The electronics of an underwater vehicle slide into its pressure tube as one rack. You design its base, two a year. The units weigh 11 kg together, and the rack must bear being lifted by its ends.

Measure x aft from the face of the front end disc; y is sideways. The base may reach from x = 0 to 2010. The bore is 214 mm, but only 200 mm over the first 6 mm, and the base's floor lies 57 mm below its axis.

- End feet on top: M5 at x = 35 and 1997, y = ±18.
- Units: M5 at x = 119, 254, 424, 624, 824, 974, 1059, 1174 and 1929, y = ±32.
- Six boards on 4.2 mm press-in posts, 86 × 120 mm apart, centred at x = 1304, 1408, 1512, 1616, 1720 and 1824.
- Slide runners below: M4 at x = 126, 726, 1326 and 1926, y = ±66.
- Leak probes, glued on below: a 4.5 mm hole for each one's lead at x = 176 and 1885, y = 0.

Lifted by its ends, the base is a 2 m beam. A flat 3 mm sheet would sag hopelessly, so both long edges are bent up into walls, 45 mm high overall.

With its own 4 kg, the load is about 147 N. The bending moment is 147 × 2007 / 8 = 36,900 N mm. The channel's section modulus is about 3,380 mm³, so the stress is 11 MPa, and the sag about 2 mm. 5052 bends well at the 3 mm inside radius.

The tray is 156 mm wide. At its underside even the 200 mm bore is 160 mm wide, so the edges stay clear. Inside the walls there is room for boards on posts 120 mm apart.

Nearly all holes are laser-cut in the flat, which places 48 of them at no extra set-up. The runners' holes lie close to the bends, which would pull them, so they are drilled afterwards. They are 4.8 mm, to allow for error along so long a row.

The model, in CadQuery:

```python
"""Rack tray."""

import cadquery as cq

PORT, STARBOARD = -1, 1
SIDES = (PORT, STARBOARD)
CAP_X = 2300
CAP_SPIGOT = 24
CAP_RECESS = 22
TRAY_X = 266
TRAY_END_X = 2274
TRAY_HALF = 78
TRAY_T = 3
TRAY_H = 45
RACK_FOOT = (45, 100, 20)
RACK_FOOT_SCREWS = (38, 18)
BOARD_HOLES = (86, 120)
DRIVERS_X, SUPERVISOR_X = [2090 - 104 * k for k in range(5)], 1570
RACK_UNITS = {  # middle, length, width, height
    "Contactor": (2195, 60, 90, 62),
    "Converter 24 V": (1440, 120, 110, 45),
    "Converter 12 V": (1325, 70, 110, 35),
    "Converter 5 V": (1240, 70, 110, 35),
    "Computer": (1090, 170, 125, 105),
    "Video recorder": (890, 180, 135, 85),
    "Sonar processor": (690, 160, 125, 95),
    "Radio and GPS receiver": (520, 130, 120, 70),
    "Attitude sensor": (385, 90, 90, 80),
}
UNIT_SCREW_Y = 32
LEAK_PROBES_X = (442, 2151)
RUNNER_Y = 66
RUNNER_SCREWS_X, RUNNER_HOLE = [392 + 600 * k for k in range(4)], 4.8  # ISO 273 coarse, for a row of that length
CLEARANCE = {3: 3.4, 4: 4.5, 5: 5.5, 6: 6.6, 8: 9, 12: 13}

CAP_FLOOR = CAP_RECESS - CAP_SPIGOT
RACK_FEET_X = (TRAY_X, CAP_X + CAP_FLOOR)
FOOT_SCREWS_X = (RACK_FEET_X[0] + RACK_FOOT[0] - 10, RACK_FEET_X[1] - RACK_FOOT[0] + 10)
BOARD_POSTS = [(x + a * BOARD_HOLES[0] / 2, b * BOARD_HOLES[1] / 2) for x in (*DRIVERS_X, SUPERVISOR_X) for a in (-1, 1) for b in (-1, 1)]
UNIT_SCREWS = [(x, side * UNIT_SCREW_Y) for x, *_ in RACK_UNITS.values() for side in SIDES]


def make_rack_tray():
    """From the middle of its front edge, 1 mm aft of the disc's face, on the upper face of its floor.

    The X constants above are the vehicle's, in which the disc's face lies at 266.
    """
    t, half, top = TRAY_T, TRAY_HALF, TRAY_H - TRAY_T
    length = TRAY_END_X - TRAY_X - 1
    channel = (
        cq.Workplane("XY")
        .box(length, 2 * (half - t), top, centered=(False, True, False))
        .edges("|X and <Z")
        .fillet(t)
    )
    return (
        cq.Workplane("XY")
        .box(length, 2 * half, TRAY_H, centered=(False, True, False))
        .translate((0, 0, -t))
        .edges("|X and <Z")
        .fillet(2 * t)
        .cut(channel)
        .pushPoints([(x - TRAY_X - 1, y) for x, y in BOARD_POSTS])
        .hole(4.2)
        .pushPoints(
            [(x - TRAY_X - 1, y) for x, y in UNIT_SCREWS]
            + [(x - TRAY_X - 1, side * RACK_FOOT_SCREWS[1]) for x in FOOT_SCREWS_X for side in SIDES]
        )
        .hole(CLEARANCE[5])
        .pushPoints([(x - TRAY_X - 1, side * RUNNER_Y) for x in RUNNER_SCREWS_X for side in SIDES])
        .hole(RUNNER_HOLE)
        .pushPoints([(x - TRAY_X - 1, 0) for x in LEAK_PROBES_X])
        .hole(CLEARANCE[4])
    )


result = make_rack_tray()
```
